Outer half of a camera head's tilt-drive housing; it carries the boards. Positions are x/y from the output axis, z from the output face, mm.
- Base: joint z 20, outline x −90.5 to 30, y −60 to 26. M2.5x20 screws 25.5/−46.5, 25.5/12.5, −86.3/−50, −86.3/16; 2.5 dowels 24/−52.5, −80/13.5. Its motor, 42.3 square at −53.4/1, reaches z 36.8.
- Boards: backs z 35.8; M2 at −57/−51, −25/−51, −1.5/−48.3, 11/−12.5, −42.5/−26.5, 8/0, −16/0. Drivers at −66/−39.2, 8.6/−27 lose 2.8 W each.
- Ports through y −60, x/z: 13.2x11.5 jacks 8.6/28.5, −14.6/28.5; round 6.4 −33.5/27.7 (plug's body 9.5); round 5 −50/31.6, −66/31.6. End button 3.2, y/z −38.4/32.
- Flush hinge cheeks, 6.5 thick, beyond x −78; M3 at −82, z 32. Sleeve 30x5 in joint, y −17.
- Nose shoe: M2.5, y/z −24/29, −10/29. Battery bracket on z 40: M3 at −28/13, −28/−32.
- 800 yearly; 40 °C, dry.

The drivers' heat has to leave through this part, and 800 a year is too few for a casting die, so it is milled from 6061-T6 and black anodised.

Walls and roof are 2.5 mm. The board seats end at z 35.8, which holds the boards 1.7 mm off the roof. Behind each driver a 5 mm boss reaches the same level and takes its heat through thermal paste. The two bosses for the battery bracket stop at z 36.4, which keeps the one over the main board 0.6 mm clear of its tracks, and so give 3.6 mm of M3 thread.

The corners stay solid where the cheek screws enter, and rebates 6.5 mm deep set the cheeks flush. A further boss behind the nose lengthens the shoe's threads to 6.5 mm.

The wall round the ports is recessed by 1.2 mm, so that plugs reach their sockets. The round ports' recesses are 15 mm high, from z 22 to 37. At 14 mm, from z 23, the lower end would overlap the DC plug's 9.5 mm body by 0.05 mm; from z 22 it leaves the plug 0.95 mm. The upper end has room for trigger plugs under 10.8 mm thick. The jack windows leave 0.5 mm along the sides and 0.17 mm at the corners, which are rounded. Cover screws sit 5 mm down, so their heads are below the surface.

The part in build123d (millimetres):

```python
"""Tilt cover."""

from build123d import *

PITCH = {2: 0.4, 2.5: 0.45, 3: 0.5, 4: 0.7, 6.35: 1.27}
CORE = {2: 1.6, 2.5: 2.05, 3: 2.5, 4: 3.3, 6.35: 5.1}
CLEAR = {2: 2.4, 2.5: 2.9, 3: 3.4, 4: 4.5}
RUN_OUT = 1.6  # pitches drilled past a blind thread
REAM_ROOM = 0.6  # drilled past a reamed hole
BLEND = 3.2  # inside corners of milled pockets
EDGE = 0.6  # chamfer on outer edges
PIN_FIT = 0.02
LEAD_IN = 0.3  # chamfer at the mouth of a fit
CASE_T, CASE_W, CASE_Y = 40, 86, -17
NOSE_X, SEAM_X, END_X, NOSE_R = 30, -78, -90.5, 11
CHEEK_T = 6.5
WALL = 2.5
MID = CASE_T / 2
NEAR_Y, FAR_Y = CASE_Y - CASE_W / 2, CASE_Y + CASE_W / 2
NECK_W = CASE_W - 2 * CHEEK_T
CHEEK_SCREW_IN, CHEEK_SCREW_SPAN, CHEEK_THREAD = 4, 24, 6.5
COVER_SCREWS = [(x, CASE_Y + side * y) for x, y in ((25.5, 29.5), (-86.3, 33)) for side in (-1, 1)]
COVER_SEAT_Z = 35
COVER_SEAT_D = 5
CASE_DOWELS, CASE_DOWEL_D, CASE_DOWEL_L = [(24, -52.5), (-80, 13.5)], 2.5, 8
SLEEVE_W = 30
SLEEVE_T = 5
SLEEVE_NOTCH = (SLEEVE_W + 0.4, SLEEVE_T - 0.2)
HINGE_BLOCK_X, HINGE_BLOCK_Y = SEAM_X + WALL, 26.5  # solid corners for the cheek screws
NEAR_BLOCK, FAR_BLOCK, COVER_BLOCK_X = (18.5, -42.5), (21.5, 9), 21  # solid corners at the nose
BOARD_T, BOARD_Z, BOARD_BOSS_D, BOARD_THREAD = 1.6, 34.2, 6, 3
BOARD_BACK = BOARD_Z + BOARD_T
WALL_SCREWS, FREE_SCREWS = [(x, -51) for x in (-57, -25)], [(-1.5, -48.3), (11, -12.5), (-42.5, -26.5)]
BOARD_SCREWS = WALL_SCREWS + FREE_SCREWS
ENCODER_SCREWS = [(8, 0), (-16, 0)]
POWER_SOCKETS = {"Motor": (4, -66, -27.3), "Harness": (5, -52.7, -27.3)}  # pins, place
PORT_DEEP = 1.2
PORT_Y = NEAR_Y + PORT_DEEP
MODULAR_W = 13.2
MODULAR_H = 11.5
MODULAR_X = (8.6, -14.6)
MODULAR_Z = BOARD_Z - MODULAR_H / 2
MODULAR_WINDOW, MODULAR_R = (MODULAR_W + 1, MODULAR_H + 1), 1.3  # its corners keep the cutter's radius
TILT_RECESS = (-23.2, 17.5)
RECESS_Z = (21.3, 37)
RECESS_R = 2.6
DC_X = -33.5
DC_AXIS = 6.5
DC_MOUTH = 6.4
PHONE_X = (-50, -66)
PHONE_AXIS = 2.6
PHONE_NOSE = (5, 2)
ROUND_RECESS, ROUND_RECESS_Z = (15, 11.5), 29.5  # the lower end clears the DC plug's body, the upper end the trigger plugs
BUTTON_Y = -38.4
BUTTON_AXIS = 2.2
BUTTON_SLOT = (5.4, 3.6)
MOTOR_DRIVER, FOCUS_DRIVER = (POWER_SOCKETS["Motor"][1], -39.2), (MODULAR_X[0], -27)
HEAT_BOSS_D = 5  # behind each driver, level with the board's seats; through thermal paste it takes the driver's heat into the cover
SHOE_SCREWS = [(-7, 9), (7, 9)]
SHOE_BOSS = (23.5, -27.5, -6.5)
BRACKET_SCREWS = [(-28, 13), (-28, -32)]
BRACKET_BOSS_D = 7
BRACKET_BOSS_Z = BOARD_BACK + 0.6  # the bosses end clear of the tracks on the board's back
UP, DOWN = (Align.CENTER, Align.CENTER, Align.MIN), (Align.CENTER, Align.CENTER, Align.MAX)
X, Y, Z = Vector(1, 0, 0), Vector(0, 1, 0), Vector(0, 0, 1)


def on(normal, *points):
    """Places on a face that looks along normal."""
    return Locations(*[Plane(origin=p, z_dir=normal).location for p in points])


def level(points, z):
    return [(x, y, z) for x, y in points]


def bore(d, depth):
    Cylinder(d / 2, depth, align=DOWN, mode=Mode.SUBTRACT)


def drilled(d, depth):
    bore(d, depth)
    with Locations((0, 0, -depth)):
        Cone(0, d / 2, 0.3 * d, align=DOWN, mode=Mode.SUBTRACT)


def tapped(d, depth):
    bore(d, depth)
    drilled(CORE[d], depth + RUN_OUT * PITCH[d])


def seat(d, depth):
    bore(d, depth)
    Cone(d / 2, d / 2 + LEAD_IN, LEAD_IN, align=DOWN, mode=Mode.SUBTRACT)


def reamed(d, depth):
    seat(d, depth)
    drilled(d - 0.2, depth + REAM_ROOM)


def outline(*corners):
    """A polygon whose corners (x, y, r) are rounded."""
    with BuildSketch() as sketch:
        Polygon(*[c[:2] for c in corners], align=None)
        for x, y, r in (c for c in corners if len(c) > 2):
            fillet(sketch.vertices().sort_by_distance((x, y, 0))[0], r)
    return sketch.sketch


def rectangle(xs, ys, r=0):
    return outline(*[(x, y, r) if r else (x, y) for x, y in ((xs[0], ys[0]), (xs[1], ys[0]), (xs[1], ys[1]), (xs[0], ys[1]))])


def slab(sketch, z0, z1, mode=Mode.ADD, plane=Plane.XY):
    """The sketch extruded from z0 to z1 above the plane."""
    extrude(plane.offset(z0) * sketch, amount=z1 - z0, dir=plane.z_dir, mode=mode)


def disc(d, z0, z1, at=(0, 0), mode=Mode.ADD):
    with Locations((*at, z0)):
        Cylinder(d / 2, z1 - z0, align=UP, mode=mode)


ALONG_Y = Plane.XZ  # sketch x, z; heights run toward -y
ALONG_X = Plane.YZ  # sketch y, z; heights run toward +x
ROOM_NEAR, ROOM_FAR, ROOM_NOSE, ROOM_END = NEAR_Y + WALL, FAR_Y - WALL, NOSE_X - WALL, END_X + WALL
NEAR_SIDE = [(ROOM_END, CASE_Y - HINGE_BLOCK_Y, BLEND), (HINGE_BLOCK_X, CASE_Y - HINGE_BLOCK_Y, 2), (HINGE_BLOCK_X, ROOM_NEAR, BLEND)]
NEAR_NOSE, COVER_NOSE = ([(x, ROOM_NEAR, BLEND), (x, NEAR_BLOCK[1], 2), (ROOM_NOSE, NEAR_BLOCK[1], BLEND)] for x in (NEAR_BLOCK[0], COVER_BLOCK_X))
FAR_NOSE = [(ROOM_NOSE, FAR_BLOCK[1], BLEND), (*FAR_BLOCK, 2.5), (FAR_BLOCK[0], ROOM_FAR, BLEND)]
FAR_SIDE = [(HINGE_BLOCK_X, ROOM_FAR, BLEND), (HINGE_BLOCK_X, CASE_Y + HINGE_BLOCK_Y, 2), (ROOM_END, CASE_Y + HINGE_BLOCK_Y, BLEND)]


def cheek_holes(side, z):
    return (SEAM_X - CHEEK_SCREW_IN, CASE_Y + side * NECK_W / 2, z)


def case_plan():
    return outline((END_X, NEAR_Y), (NOSE_X, NEAR_Y, NOSE_R), (NOSE_X, FAR_Y, NOSE_R), (END_X, FAR_Y))


def half_shell(side):
    """The solid outside of a module's lower (-1) or upper (1) half."""
    z0, z1 = sorted((MID, MID + side * MID))
    with BuildPart() as half:
        slab(case_plan(), z0, z1)
        chamfer(half.edges().group_by(Axis.Z)[-1 if side > 0 else 0], EDGE)
        for way in (-1, 1):  # rebates for the cheeks
            slab(rectangle((END_X, SEAM_X), sorted((CASE_Y + way * NECK_W / 2, CASE_Y + way * CASE_W / 2))), z0, z1, Mode.SUBTRACT)
            with on(way * Y, cheek_holes(way, MID + side * CHEEK_SCREW_SPAN / 2)):
                tapped(3, CHEEK_THREAD)
        with Locations((END_X, CASE_Y, MID)):
            Box(2 * WALL + 2, *SLEEVE_NOTCH, mode=Mode.SUBTRACT)
        with on(-side * Z, *level(CASE_DOWELS, MID)):
            reamed(CASE_DOWEL_D + side * PIN_FIT, CASE_DOWEL_L / 2 + (side > 0) * 0.5)
    return half.part


def cover(recess, jacks, drivers, nose=(), bosses=()):
    """The shell with its room, board seats, bosses that cool the drivers, screw holes and the modular jacks' windows."""
    r = BOARD_BOSS_D / 2
    tabs = [c for x, y in WALL_SCREWS for c in ((x - r, ROOM_NEAR, BLEND), (x - r, y + r, r - 0.1), (x + r, y + r, r - 0.1), (x + r, ROOM_NEAR, BLEND))]
    with BuildPart() as part:
        add(half_shell(1))
        slab(outline(*NEAR_SIDE, *COVER_NOSE, *nose, *FAR_NOSE, *FAR_SIDE), MID, BOARD_BACK, Mode.SUBTRACT)
        slab(outline(*NEAR_SIDE, *tabs, *COVER_NOSE, *nose, *FAR_NOSE, *FAR_SIDE), BOARD_BACK, CASE_T - WALL, Mode.SUBTRACT)
        for at, d in [(at, BOARD_BOSS_D) for at in FREE_SCREWS + ENCODER_SCREWS] + [(at, HEAT_BOSS_D) for at in drivers]:
            disc(d, BOARD_BACK, CASE_T - WALL, at)
        for at in bosses:
            disc(BRACKET_BOSS_D, BRACKET_BOSS_Z, CASE_T - WALL, at)
        with on(-Z, *level(BOARD_SCREWS + ENCODER_SCREWS, BOARD_BACK)):
            bore(2, BOARD_THREAD)
            bore(CORE[2], BOARD_THREAD + RUN_OUT * PITCH[2])
        with Locations(*level(COVER_SCREWS, CASE_T)):
            bore(COVER_SEAT_D, CASE_T - COVER_SEAT_Z)
            bore(CLEAR[2.5], MID)
        slab(rectangle(recess, RECESS_Z, RECESS_R), -PORT_Y, -NEAR_Y, Mode.SUBTRACT, ALONG_Y)
        with BuildSketch(ALONG_Y.offset(-ROOM_NEAR)):
            with Locations(*[(x, MODULAR_Z) for x in jacks]):
                RectangleRounded(*MODULAR_WINDOW, MODULAR_R)
        extrude(amount=WALL, mode=Mode.SUBTRACT)
    return part.part


def round_ports():
    return [(DC_X, BOARD_Z - DC_AXIS, DC_MOUTH + 0.2)] + [(x, BOARD_Z - PHONE_AXIS, PHONE_NOSE[0] + 0.4) for x in PHONE_X]


def shoe_screws(x):
    return [(x, CASE_Y + y, MID + z) for y, z in SHOE_SCREWS]


x, y0, y1 = SHOE_BOSS
boss = [(ROOM_NOSE, y0, BLEND), (x, y0, 0.7), (x, y1, 0.7), (ROOM_NOSE, y1, BLEND)]
with BuildPart() as part:
    add(cover(TILT_RECESS, MODULAR_X, [MOTOR_DRIVER, FOCUS_DRIVER], boss, BRACKET_SCREWS))
    with BuildSketch(ALONG_Y.offset(-PORT_Y)):
        with Locations(*[(x, ROUND_RECESS_Z) for x, _, _ in round_ports()]):
            SlotOverall(*ROUND_RECESS, rotation=90)
    extrude(amount=PORT_DEEP, mode=Mode.SUBTRACT)
    for x, z, d in round_ports():
        with on(-Y, (x, NEAR_Y, z)):
            bore(d, WALL + 1)
    with on(X, *shoe_screws(NOSE_X)):
        bore(2.5, NOSE_X - SHOE_BOSS[0])
    with Locations(*level(BRACKET_SCREWS, CASE_T)):
        bore(3, CASE_T - BRACKET_BOSS_Z)
    with BuildSketch(ALONG_X.offset(END_X)):
        with Locations((BUTTON_Y + (BUTTON_SLOT[0] - BUTTON_SLOT[1]) / 2, BOARD_Z - BUTTON_AXIS)):
            SlotOverall(*BUTTON_SLOT)
    extrude(amount=WALL + 0.5, mode=Mode.SUBTRACT)

result = part.part
```
